Design the start button of a cat toy. It slides level through the front panel and works a switch on a circuit board.

The datum is the panel's flat inner seat, on the button's axis. Outward, the panel's face is 4.3 mm away and belongs to a ball of 60 mm radius whose centre lies 9 mm below the axis. The hole is 14.7 mm across. The panel's wall is 2 mm thick and curves inward as it rises: 8.4 mm above the axis and 8.4 mm to either side, it stands 0.3 mm further in than the seat. Inward, two upright ribs stand 17.4 mm apart, one on each side. The board's face is 14.4 mm in. The switch stands 5 mm high on it, in line with the axis. It makes after 1 mm and bottoms after 1.3 mm.

An owner may push with 50 N, which the switch alone must not bear. A paw that brushes the panel should not start the toy. Needed: 50,000 a year.

The switch decides the inner end and the cat decides the outer one. The face follows the ball but lies 0.5 mm under it, so a passing paw slides over. A dish 1.2 mm deep guides the finger.

A stem of 2.2 mm ends 0.2 mm short of the switch. Two legs beside it, 1.4 by 4.6 mm at their tips, end 1.35 mm from the board. They land 0.15 mm after the switch makes and 0.15 mm before it bottoms, and a 50 N push loads them with 50 / (2 × 1.4 × 4.6) = 3.9 MPa. Legs that end 1.5 mm from the board would land just as the switch bottoms, which leaves nothing for tolerances: with legs 0.1 mm short or a switch 0.1 mm high, the switch would bottom first and take the push alone. The step from the stem's tip to the legs' tips, 3.85 mm, is held to ±0.05 mm, which leaves 0.1 mm for the switch.

A 1.2 mm flange behind the panel keeps the button in. It is 16.8 mm wide, so the ribs stop it from turning. The sides have 0.25 to 0.3 mm of play in the hole.

It is moulded in ABS and hollow round the stem, which leaves 1.4 mm under the dish. The mould parts at the back of the flange, and body, stem and legs have draft.

The model, in build123d:

```python
"""Button. The origin is the toy's: the brief's datum lies at y = -55, z = 44. Outward is -y, and up is +z."""

import functools
import math
from build123d import *

def sin(degrees):
    return math.sin(math.radians(degrees))


def cos(degrees):
    return math.cos(math.radians(degrees))


def tan(degrees):
    return math.tan(math.radians(degrees))


def polar(radius, degrees, about=(0, 0)):
    return about[0] + radius * cos(degrees), about[1] + radius * sin(degrees)


DRAFT = 1
FINE_DRAFT = 0.5  # body, stem and legs
DECK_Z = 14  # where the ball's solid ends, well below the button
BALL_R, BALL_Z, BALL_DRAFT = 60, 35, 3
BUTTON_D = 14.2
BUTTON_Z = 44
BUTTON_SUNK = 0.5  # under the panel's face, so that a paw doesn't work it
DISH_R, DISH_DEPTH = 14, 1.2
BUTTON_HOLLOW = BUTTON_SUNK + DISH_DEPTH + 1.4  # under the ball's face
BUTTON_SEAT_Y, FLANGE_R, FLANGE_T = -55, 8.4, 1.2
BUTTON_GAP, STEM_D = 0.2, 2.2  # to the switch
STOP_X, STOP_SIZE = 7.5, (1.4, 4.6)  # two legs land on the board to keep a hard push off the switch
BOARD_T = 1.6
BOARD_Y = -39
SWITCH_H = 5
SWITCH_TRAVEL = 1.3
BUTTON_TRAVEL = BUTTON_GAP + SWITCH_TRAVEL - 0.15  # the legs land midway between the switch's make, at 1 mm, and its end
CUT = Mode.SUBTRACT


def taper(d, root, tip, draft=FINE_DRAFT, mode=Mode.ADD):
    """A round boss, or the hole of a core pin, along z: d across at its tip and wider toward its root."""
    length = abs(tip - root)
    add(Solid.make_cone(d / 2 + length * tan(draft), d / 2, length, Plane((0, 0, root), z_dir=(0, 0, tip - root))), mode=mode)


def slab(xs, ys, root, tip, draft=FINE_DRAFT, mode=Mode.ADD):
    """A rib or pocket along z that spans xs and ys at its tip and is wider toward its root."""
    (x0, x1), (y0, y1) = sorted(xs), sorted(ys)
    ends = [(root, abs(tip - root) * tan(draft)), (tip, 0)]
    rims = [Wire.make_polygon([(x0 - g, y0 - g, z), (x1 + g, y0 - g, z), (x1 + g, y1 + g, z), (x0 - g, y1 + g, z)]) for z, g in ends]
    add(Solid.make_loft(rims, ruled=True), mode=mode)


def about(middle, width):
    return middle - width / 2, middle + width / 2


@functools.cache
def ball(grow=0):
    """The panel's ball, with draft in place of its lower half."""
    r = BALL_R + grow
    knee, top = polar(r, BALL_DRAFT, (0, BALL_Z)), (0, BALL_Z + r)
    with BuildPart() as solid:
        with BuildSketch(Plane.XZ):
            with BuildLine():
                Polyline(top, (0, DECK_Z), (knee[0] + (knee[1] - DECK_Z) * tan(BALL_DRAFT), DECK_Z), knee)
                RadiusArc(knee, top, -r)
            make_face()
        revolve()
    return solid.part


def facing(y, z):
    """A sketch plane on the middle line that looks to the front."""
    return Plane((0, y, z), x_dir=(1, 0, 0), z_dir=(0, -1, 0))


seat = facing(BUTTON_SEAT_Y, BUTTON_Z)
elevation = math.degrees(math.asin((BUTTON_Z - BALL_Z) / BALL_R))
dish_y, dish_z = polar(BALL_R - BUTTON_SUNK + DISH_R - DISH_DEPTH, 180 - elevation, (0, BALL_Z))
board = BUTTON_SEAT_Y - BOARD_Y + BOARD_T  # its face, from the seat
with BuildPart() as hollow:  # round the stem that presses the switch
    with Locations(seat.location):
        taper(BUTTON_D - 3, -2, 6, DRAFT)
    add(ball(-BUTTON_HOLLOW), mode=Mode.INTERSECT)
with BuildPart() as button:
    with Locations(seat.location):
        taper(BUTTON_D - 0.1, 0, 7)
    add(ball(-BUTTON_SUNK), mode=Mode.INTERSECT)
    fillet(button.faces().sort_by(Axis.Y)[0].outer_wire().edges(), 0.4)
    with Locations((0, dish_y, dish_z)):
        Sphere(DISH_R, mode=CUT)
    with BuildSketch(seat):  # flange, square below; upside down, its corners would meet the panel's curved wall
        Circle(FLANGE_R)
        with Locations((0, -FLANGE_R)):
            Rectangle(2 * FLANGE_R, FLANGE_R + STOP_SIZE[1] / 2 + 0.4, align=(Align.CENTER, Align.MIN))
    extrude(amount=-FLANGE_T)
    add(hollow.part, mode=CUT)
    with Locations(seat.location):
        taper(STEM_D, 2, board + SWITCH_H + BUTTON_GAP, FINE_DRAFT)
        for x in (-STOP_X, STOP_X):
            slab(about(x, STOP_SIZE[0]), about(0, STOP_SIZE[1]), -FLANGE_T, board + BUTTON_TRAVEL)

result = button.part
```
